Design the housing that holds a vertical 16 mm steering shaft upright in a vehicle's floor plate. Heights count from the plate's top face. The plate is 10 mm thick, with a 30.4 mm hole for the housing. The shaft runs in two plain bushes, 24 mm outside and 18 mm long, with 30 mm flanges 3 mm thick. A pinion sits on the shaft below: its top face is at −34 mm, and the middle of its teeth at −43 mm. The teeth push sideways with up to 850 N when the rider holds the wheel against the steering motor. There are 60 mm free above the plate, but the steering motor's flange, 8 mm thick, lies on it with its edge 18.9 mm from the shaft's axis. The shaft turns slowly, by hand, in a dusty but dry place, and 300 housings are needed a year.

The pinion hangs below its bearings, so the two bushes should stand well apart. A 66 mm length of S235 tube, 30 mm outside and 22 mm inside, passes through the plate and is welded there. It reaches from −30.7 to +35.3 mm. With the lower bush's flange on, 0.3 mm is left above the pinion.

The bush centres are 48 mm apart, and the teeth act 21.3 mm below the lower one. That bush carries 850 × (1 + 21.3 / 48) = 1,230 N, or 4.3 MPa over 16 × 18 mm, which suits a slow plain bearing.

The tube is sawn to length. Welding would pull finished seats out of line, so both 24 mm seats are drilled and reamed afterwards. Each is 21 mm deep for an 18 mm bush, and 3 mm of wall remains around it.

The weld runs round the plate's underside only. On top, a fillet with a 3 mm throat would be 4.2 mm wide, and the motor's flange is 3.9 mm from the tube. Underneath, the teeth bend the same fillet with 850 N × 33 mm, or about 13 MPa, which is little.

The model, in CadQuery:

```python
"""Lower jacket. z points up from the tube's lower end, which lies 30.7 mm below the plate's top face.
LOWER_JACKET holds that end's height above the ground and the tube's length."""

import cadquery as cq


def turned(profile):
    """A body of revolution about z, from its (diameter, z) corners."""
    return (
        cq.Workplane("XZ")
        .polyline([(d / 2, z) for d, z in profile])
        .close()
        .revolve(360, (0, 0, 0), (0, 1, 0))
    )


JACKET_D = 30
JACKET_TUBE_BORE = 22
JACKET_BORE = 24
JACKET_SEAT = 21
LOWER_JACKET = (279.3, 66)
length = LOWER_JACKET[1]

seat = [(JACKET_TUBE_BORE, JACKET_SEAT + 0.6), (JACKET_BORE, JACKET_SEAT), (JACKET_BORE, 0), (JACKET_D, 0)]

result = turned(seat + [(d, length - z) for d, z in seat[::-1]])
```
